- What it does: presses on the minus end of an AA cell and joins it to the plus contact of the cell beside it, in one piece.
- Datum: the holder's end wall, z = 0, at the first cell's axis.
- The cell's flat minus end lies at z = 3.2 to 4.2, as cells vary from 50.5 to 49.5 long. Contact force: 4 N or more.
- The neighbour's contact is an eyelet, 2.6 dia, 15.6 to the side. Its 5.6 head clamps whatever lies under it, in a gap of 0.5.
- A 0.9 divider stands midway. Its slit reaches 1 mm out from the wall and is open toward the top; its floor is 2.15 above the cell axis at one end wall and 3.45 below it at the other. The same piece serves both ends.
- Each bay is 14.7 wide.
- Current up to 1 A; indoor air.
- 10,000 a year.

The 0.5 mm gap under the eyelet's head sets the wire: 0.5 mm spring steel, nickelled for contact and formed on a wire coiler.

A cone stands steadier than a slim cylinder. It tapers from a mean radius of 4.2 at the wall to 2.6 at the cell, with closed turns at both ends. The free height is 10.6 and the rate 0.66 N/mm. The longest cell gives 7.4 × 0.66 = 4.9 N and the shortest 4.2 N. The shear stress is 16 × 4.9 × 4 / (π × 0.5³) = 800 MPa, which suits hard-drawn spring wire.

The tail leaves the base coil as a straight tangent and lies flat on the wall. It passes the divider about 3.0 to one side of the cell axes, so it drops into either slit when the piece is turned over to the other wall. It ends in a 270 degree eye, 2.8 inside, round the 2.6 eyelet.

About 130 mm of wire has some 0.12 ohm, so 1 A loses 0.12 V.

CAD program (FreeCAD, mm):

```python
"""Link spring. One bay's minus spring, whose tail ends in an eye under the next bay's plus contact.

Here z = 0 is the middle of the tail's wire, so the end wall lies at z = -0.25.
"""

import math
import FreeCAD as App
import Part
from FreeCAD import Vector

BAY = 15.6  # leaves 14.7 between the dividers
SPRING_WIRE = 0.5  # 0.66 N/mm: 4 to 5 N on a cell
COILS = (4.2, 0.7, 1), (4, 2.9, 0.5), (3.7, 2.9, 0.5), (3.45, 2.9, 0.5), (3.2, 2.9, 0.5), (2.95, 2.9, 0.5), (2.7, 2.9, 0.5), (2.6, 0.7, 1)  # radius, pitch and number of turns
EYE_R, EYE_ANGLE = 1.65, 270
LINK_LEAN = math.degrees(math.asin((COILS[0][0] - EYE_R) / BAY))


def polar(r, angle):
    return Vector(r * math.cos(math.radians(angle)), r * math.sin(math.radians(angle)), 0)


def coiled(lead_in, way):
    """Spring wire that runs along lead_in, meets the base coil at the angle way, and winds up the cone."""
    path = list(lead_in)
    start = polar(COILS[0][0], way)
    angle = way
    for r, pitch, turns in COILS:
        centre = start - polar(r, angle)
        coil = Part.makeHelix(pitch, pitch * turns, r)
        coil.Placement = App.Placement(centre, App.Rotation(Vector(0, 0, 1), angle))
        path += coil.Edges
        angle += 360 * turns
        start = centre + polar(r, angle) + Vector(0, 0, pitch * turns)

    first = lead_in[0]
    section = Part.makeCircle(
        SPRING_WIRE / 2, first.valueAt(first.FirstParameter), first.tangentAt(first.FirstParameter)
    )
    return Part.Wire(path).makePipeShell([Part.Wire([section])], True, False)


way = -90 - LINK_LEAN
eye_centre = Vector(-BAY, 0, 0)
eye = Part.makeCircle(EYE_R, eye_centre, Vector(0, 0, 1), way - EYE_ANGLE, way)
tail = [eye, Part.makeLine(eye_centre + polar(EYE_R, way), polar(COILS[0][0], way))]

result = coiled(tail, way)
Part.show(result)
```
